This part carries one contact's hood on the arm of a crane's 500 V sliding current collector. Sizes in mm from the rocking pin's axis: x outward along the rail, y up, z across.

- Arm's yoke: two ears on a 4 pin, 9 along x, 11 across, up to y 4.5. Rock 20° each way to stops. Inward of x 20, stay above y −8.5.
- Hood: base at y 10, 95 × 14.6 plus 17.5 × 22 at x 33. Pegs at x −34 and 20, 10.3 across, reach y 2. Latches at x ±45.35, 6 wide, barbs 0.8 outward at y 1, freed by screwdriver.
- Enclose the live terminal: x 33, y 0, 16 across. Keep it 8 from the pin.
- Below it, hold the hood's cable jaws shut: 12.8 along x, ending at y −20.5.
- Pass the 6.5 cable downward at z −0.8, and its 8 wide lug.
- UL 94 V-0; condensation drains.
- Hand loads: 100 N vertically anywhere on the 132 long hood, 50 N sideways.
- 20,000 yearly.

Flame-retardant polycarbonate meets V-0, and 20,000 a year pays for an injection mould whose slides form the wells above and the pocket below.

- **Pivot.** Side walls 2.7 mm thick carry the pin in 4.1 mm holes. Between them, the pocket's end walls meet the yoke's ears at 20°.
- **Terminal chamber.** It is walled all round and starts 26 mm from the pin's axis, well beyond the 8 mm asked. It narrows downward to within 0.1 mm of each jaw, so the jaws can't spread off the cable.
- **Cable hole.** At 8.5 mm it passes the lug and drains the chamber. Its mouth is rounded 1.5 mm, so a cable pulled aside meets no edge.
- **Latch notches.** Cut under both end walls, 6.8 mm wide, they catch the barbs, admit a screwdriver and drain the end wells.
- **Drain holes.** The notches don't reach the two wells over and beside the pivot, which would hold condensation. Each has a 5 mm hole through its 2 mm floor at z 0: one at x 0, into the pocket, and one at x 19, between the skirt and the terminal chamber, where the hood's peg ends 1.5 mm above the floor. In a 3 mm hole, surface tension could hold the water back.

A 100 N push at the hood's end puts 100 N × 66 mm / 7 mm = 940 N on a rocking stop's 2 mm wall, which may crack: to be tested.

The model, in FreeCAD:

```python
"""Holder."""

import FreeCAD as App
import Part
from FreeCAD import Vector
from math import cos, radians, tan

DRAFT, CORE_DRAFT = 1, 0.6
SNUG = 0.1
ROCK = 20
EDGE_R = 0.8
ROCK_D = 4
EAR_R = 4.5
YOKE_W = 11
WALL, POCKET_TOP, STOP_Y = 2, 5.5, -5
HOLDER_L, FLOOR, RIM, CORNER_R = 95, -1.5, 10, 1.5
SKIRT_L, SKIRT = 31, -7.5
OUTLET_X, OUTLET_L, OUTLET_END = 33, 17.5, -23
HOLDER_W, SKIRT_W, OUTLET_W = 14.6, 17, 22
HOOD_L = 132
HOOD_UNDER = 11.5
HOOD_TOP = 27
HOOD_PLAY = 0.15
CATCH_Y = 1.2
LATCH_W = 6
SHOE_T = 5
PALM_T = 1
BARREL_D = 5.6
CABLE_HOLE = 8.5
MOUTH_R = 1.5
DRAIN_D, DRAIN_X = 5, 19  # water can hang in a smaller hole; the outer one clears the skirt
LATCH_X = HOLDER_L / 2 - WALL - HOOD_PLAY
BARREL_UP = BARREL_D / 2 - 0.1  # the barrel's axis above the palm's face
CABLE_BACK = SHOE_T / 2 + PALM_T - BARREL_UP
STOP_X = (EAR_R + 0.1) / cos(radians(ROCK)) - STOP_Y * tan(radians(ROCK))


def outline(points, z=0, inset=0, radius=0):
    """A closed wire through points given anticlockwise, moved inwards by inset; radius rounds the corners before that."""
    corners = []
    for before, point, after in zip(points[-1:] + points[:-1], points, points[1:] + points[:1]):
        p = Vector(point[0], point[1], z)
        u = (p - Vector(before[0], before[1], z)).normalize()
        v = (Vector(after[0], after[1], z) - p).normalize()
        inward = Vector(-u.y - v.y, u.x + v.x, 0) * (1 / (1 + u.dot(v)))
        if radius:
            centre, r = p + inward * radius, radius - inset
            corners.append((centre + Vector(u.y, -u.x, 0) * r,
                            centre - inward * (r / inward.Length),
                            centre + Vector(v.y, -v.x, 0) * r))
        else:
            corners.append(p + inward * inset)
    if not radius:
        return Part.makePolygon(corners + corners[:1])
    edges = []
    for corner, following in zip(corners, corners[1:] + corners[:1]):
        edges.append(Part.Arc(*corner).toShape())
        edges.append(Part.LineSegment(corner[2], following[0]).toShape())
    return Part.Wire(edges)


def span(x0, x1, y0, y1):
    return [(x0, y0), (x1, y0), (x1, y1), (x0, y1)]


def drafted(points, amount, taper, radius=0):
    """A prism on the XY plane that narrows towards its far end."""
    inset = abs(amount) * tan(radians(taper))
    return Part.makeLoft([outline(points, 0, 0, radius), outline(points, amount, inset, radius)], True, True)


def level(y):
    """A level plane in a piece that is drawn from the side; its normal points up."""
    return App.Placement(Vector(0, y, 0), App.Rotation(Vector(1, 0, 0), -90))


def on_cable(y):
    """A level plane on the cable's axis in the head."""
    return App.Placement(Vector(OUTLET_X, 0, -CABLE_BACK), App.Rotation()) * level(y)


def holder_wells():
    """The wells under the hood, and the terminal's chamber, which is walled all round"""
    end, half, side = HOLDER_L / 2 - WALL, HOLDER_W / 2 - WALL, STOP_X + WALL
    near, far = OUTLET_X - OUTLET_L / 2, OUTLET_X + OUTLET_L / 2
    wells = []
    for x0, x1, width, floor in [(-end, -side, half, FLOOR), (-STOP_X, STOP_X, half, POCKET_TOP), (side, near, half, FLOOR),
                                 (near + WALL, far - WALL, OUTLET_W / 2 - WALL, OUTLET_END), (far, end, half, FLOOR)]:
        well = drafted(span(x0, x1, -width, width), floor + WALL - RIM - 0.5, CORE_DRAFT, EDGE_R)
        wells.append(well.transformed(level(RIM + 0.5).toMatrix()))
    return Part.makeCompound(wells)


def latch_notches():
    """Under each end wall: the hood's barb catches here, a screwdriver frees it, and the well drains"""
    notch = drafted(span(LATCH_X - 2.5, HOLDER_L / 2 + 1, -LATCH_W / 2 - 0.4, LATCH_W / 2 + 0.4),
                    CATCH_Y - FLOOR + 1, DRAFT)
    notches = Part.makeCompound([notch, notch.mirror(Vector(0, 0, 0), Vector(1, 0, 0))])
    return notches.transformed(level(FLOOR - 1).toMatrix())


def holder_pocket():
    """The pocket for the yoke, whose ears meet its end walls, and the hollow of the skirt"""
    end, half = SKIRT_L / 2 - 3, YOKE_W / 2 + 0.4
    pocket = drafted(span(-end, end, -half, half), POCKET_TOP - SKIRT, CORE_DRAFT)
    pocket = pocket.transformed(level(SKIRT).toMatrix())
    stop = outline([(STOP_X, STOP_Y), (STOP_X + WALL - 0.1, STOP_Y), (STOP_X + WALL, FLOOR), (end, FLOOR), (end, POCKET_TOP),
                    (STOP_X - 0.2, POCKET_TOP)], -YOKE_W)
    stop = Part.Face(stop).extrude(Vector(0, 0, 2 * YOKE_W))
    return pocket.cut([stop, stop.mirror(Vector(0, 0, 0), Vector(1, 0, 0))])


def cable_way():
    """The outlet's hole, in line with the lug; its mouth is rounded, so that a cable pulled aside meets no edge"""
    way = Part.makeCone(CABLE_HOLE / 2 + 0.1, CABLE_HOLE / 2, WALL + 0.1)
    way = way.fuse(Part.makeCylinder(CABLE_HOLE / 2 + WALL, WALL, Vector(0, 0, -WALL))).removeSplitter()
    mouth = [e for e in way.Edges
             if isinstance(e.Curve, Part.Circle) and abs(e.Curve.Radius - CABLE_HOLE / 2 - 0.1) < 0.001]
    way = way.makeFillet(MOUTH_R, mouth)
    return way.transformed(on_cable(OUTLET_END - 0.1).toMatrix())


def drain_holes():
    """Through the floors of the wells over and beside the pivot, which the latch notches don't reach"""
    holes = [Part.makeCone(DRAIN_D / 2, DRAIN_D / 2 + 0.05, WALL + 1, Vector(x, floor - 0.5, 0), Vector(0, 1, 0))
             for x, floor in [(0, POCKET_TOP), (DRAIN_X, FLOOR)]]
    return Part.makeCompound(holes)


def above_seam(top=HOOD_TOP):
    """The room over the holder's rim; the seam is a shallow V, which gives the hood's underside its draft"""
    room = drafted(span(-HOOD_L, HOOD_L, RIM, top), OUTLET_W, CORE_DRAFT)
    return room.fuse(room.mirror(Vector(0, 0, 0), Vector(0, 0, 1))).removeSplitter()


end = HOLDER_L / 2

outlet = drafted(span(OUTLET_X - OUTLET_L / 2, OUTLET_X + OUTLET_L / 2, OUTLET_END, HOOD_UNDER), OUTLET_W / 2, DRAFT)
outlet = outlet.makeFillet(CORNER_R, [e for e in outlet.Edges
                                      if e.CenterOfMass.z > OUTLET_W / 2 - 0.01 and e.CenterOfMass.y < RIM])

body = drafted(span(-end, end, FLOOR, HOOD_UNDER), HOLDER_W / 2, DRAFT)
body = body.makeFillet(CORNER_R, [e for e in body.Edges
                                  if e.CenterOfMass.z > HOLDER_W / 2 - 0.01 and abs(e.CenterOfMass.x) > end - 1])

skirt = drafted([(1 - SKIRT_L / 2, SKIRT), (SKIRT_L / 2 - 1, SKIRT), (SKIRT_L / 2, 0), (5, 9), (-5, 9), (-SKIRT_L / 2, 0)],
                SKIRT_W / 2, DRAFT, CORNER_R)

holder = outlet.fuse(body).removeSplitter().fuse(skirt).removeSplitter()
holder = holder.fuse(holder.mirror(Vector(0, 0, 0), Vector(0, 0, 1))).removeSplitter()
holder = holder.cut([above_seam(), holder_wells(), holder_pocket(), latch_notches(), cable_way(), drain_holes()])
holder = holder.cut(Part.makeCylinder((ROCK_D + SNUG) / 2, 2 * SKIRT_W, Vector(0, 0, -SKIRT_W)))

result = holder.removeSplitter()
Part.show(result)
```
